The clutch housing of a rear derailleur is closed by a threaded plug. This part goes over the plug, keeps mud and hose water away from its joint, and is what the buyer sees first.

Positions are from the plug's axis (x forward, y up) and the housing's flat outer face. The plug is 24 mm across and lies 0.5 mm below the face. Its 12 mm centre boss stands 2.5 mm above the face and has an M4 thread, 4.5 mm deep, for a button-head screw M4x6 with a 7.6 mm head. The housing's face is flat back to about x -8, then rounds over a radius of 18 mm into a slope of 36 degrees. A hole 3.2 mm wide at (-8, 17) is free for location; it goes right through the housing's wall, which is 2.6 mm thick there.

It carries no working load, only the screw's clamping and stray stones. Sunlight is constant. We need 100,000 a year.

With no load but years of sun, this is a moulding in ASA, which keeps its colour outdoors. Threadlocker would crack it, so its screw needs a dry locking patch.

The round part has a radius of 12.7 mm, enough to overlap the 24 mm plug. A tail follows the housing's slope behind it, so the cover sits close on both faces. The wall is 2.2 mm on the flat and about 1.8 mm on the slope.

The plug's boss stands 2.5 mm proud. A raised panel, 4 mm above the housing's face, makes room for it, with a tapered recess below. The roof over the boss is 1.5 mm thick, and the screw clamps it straight onto the boss. That leaves the M4x6 screw 4.5 mm in the thread.

One screw in the centre would let the cover turn, so a 3 mm peg reaches 2.5 mm into the housing's hole. The parting line follows the seat, and one core forms recess and peg.

The part in FreeCAD (millimetres):

```python
"""Cover. The housing's flat face is at z = BARREL_FRONT, 36.5 mm above the program's origin."""

from math import acos, atan2, copysign, cos, degrees, hypot, pi, radians, sin, tan
import FreeCAD as App
import Part
from FreeCAD import Vector

DRAFT = 1.5
BARREL_FRONT = 36.5
KNUCKLE_FACE = [(30, BARREL_FRONT), (-14, BARREL_FRONT), (-40, 17.5)]
KNUCKLE_R = 18
COVER_T = 2.2
COVER_R = 12.7
COVER_DOME = 4
COVER_PEG = (-8, 17)
NOTCH_ANGLE = -75
COVER = [(-9.2, 25.8, 28), (-18.1, 28, 0.9), (-17.1, 22, 2), (-22.7, 20, 0.9), (-22.7, 17, 0.9), (-12.6, 13.3, 8)]
PLUG_TOP = 39


def outline(corners, round_end, z, inset):
    """Edges from corners. They run anticlockwise, and tangents to a circle about the origin close them."""
    start, end = (atan2(y, x) + way * acos(round_end / hypot(x, y))
                  for (x, y, _), way in ((corners[0], -1), (corners[-1], 1)))
    # directions in which the straight sides face
    normals = [start]
    for (x1, y1, _), (x2, y2, _) in zip(corners, corners[1:]):
        normals.append(atan2(y2 - y1, x2 - x1) - pi / 2)
    normals.append(end)

    # centre, radius (negative in a hollow corner), first direction and turn of each arc
    arcs = []
    for (x, y, radius), a, b in zip(corners, normals, normals[1:]):
        turn = (b - a + pi) % (2 * pi) - pi
        r = copysign(radius, turn)
        reach = r / cos(turn / 2)
        centre = Vector(x - reach * cos(a + turn / 2), y - reach * sin(a + turn / 2), z)
        arcs.append((centre, r, a, turn))
    arcs.append((Vector(0, 0, z), round_end, end, (start - end) % (2 * pi)))

    def on_arc(arc, part):
        centre, r, a, turn = arc
        angle = a + part * turn
        return centre + Vector(cos(angle), sin(angle), 0) * (r - inset)

    edges = []
    for arc, following in zip(arcs, arcs[1:] + arcs[:1]):
        edges.append(Part.Arc(on_arc(arc, 0), on_arc(arc, 0.5), on_arc(arc, 1)).toShape())
        edges.append(Part.LineSegment(on_arc(arc, 1), on_arc(following, 0)).toShape())
    return edges


def tapered(corners, round_end, z, height, taper):
    """A solid that stands on an outline at z and narrows upwards by taper degrees."""
    foot = outline(corners, round_end, z, 0)
    crown = outline(corners, round_end, z + height, height * tan(radians(taper)))
    faces = [Part.Face(Part.Wire(foot)), Part.Face(Part.Wire(crown))]
    for low, high in zip(foot, crown):
        p, q = low.valueAt(low.FirstParameter), low.valueAt(low.LastParameter)
        s, t = high.valueAt(high.FirstParameter), high.valueAt(high.LastParameter)
        if isinstance(low.Curve, Part.Circle):
            angle = degrees(low.LastParameter - low.FirstParameter)
            faces.append(Part.LineSegment(p, s).toShape().revolve(low.Curve.Center, low.Curve.Axis, angle))
        else:
            faces.append(Part.Face(Part.makePolygon([p, q, t, s, p])))
    return Part.Solid(Part.Shell(faces))


top = BARREL_FRONT + COVER_T

profile = [Vector(x, 40, z) for x, z in KNUCKLE_FACE + [(x, z + COVER_T) for x, z in KNUCKLE_FACE[::-1]]]
knuckle = Part.Face(Part.makePolygon(profile + profile[:1])).extrude(Vector(0, -60, 0))
knuckle = knuckle.makeFillet(KNUCKLE_R, [e for e in knuckle.Edges if -15 < e.CenterOfMass.x < -13])

cover = tapered(COVER, COVER_R + 0.2, 29, 11, DRAFT).common(knuckle)

# The edges round the faces that look toward +z
upper_edges = []
for face in cover.Faces:
    u0, u1, v0, v1 = face.ParameterRange
    if face.normalAt((u0 + u1) / 2, (v0 + v1) / 2).z > 0.3:
        upper_edges += face.Edges
rim = [e for e in upper_edges if sum(e.isSame(other) for other in upper_edges) == 1]
cover = cover.makeFillet(0.7, rim)

# raised panel
panel = tapered([(-8, 19, 5)], 10.8, top - 0.3, COVER_DOME - COVER_T + 0.3, 62)
cover = cover.fuse(panel).removeSplitter()
foot_box = App.BoundBox(-11.2, -11.2, top - 0.4, 11.2, 16, top + 0.1)
panel_foot = [e for e in cover.Edges if foot_box.isInside(e.BoundBox) and e.BoundBox.XLength > 0.01]
cover = cover.makeFillet(2.5, panel_foot)
panel_top = [e for e in cover.Edges if e.CenterOfMass.z > BARREL_FRONT + COVER_DOME - 0.001]
cover = cover.makeFillet(5, panel_top)

cover_recess = tapered([(-7, 17, 4.5)], 9.8, BARREL_FRONT - 1, PLUG_TOP - BARREL_FRONT + 1, 45)
cover = cover.cut(cover_recess).cut(Part.makeCylinder(2.2, 50))

# against turning
peg = Part.makeCylinder(1.5, 3, Vector(*COVER_PEG, BARREL_FRONT - 2.5))
notch = Part.makeBox(3.7, 1.2, 2, Vector(COVER_R + 0.15 - 3.7 / 2, -1.2 / 2, top - 1))
notch = notch.rotated(Vector(0, 0, 0), Vector(0, 0, 1), NOTCH_ANGLE)

result = cover.fuse(peg).cut(notch).removeSplitter()
Part.show(result)
```
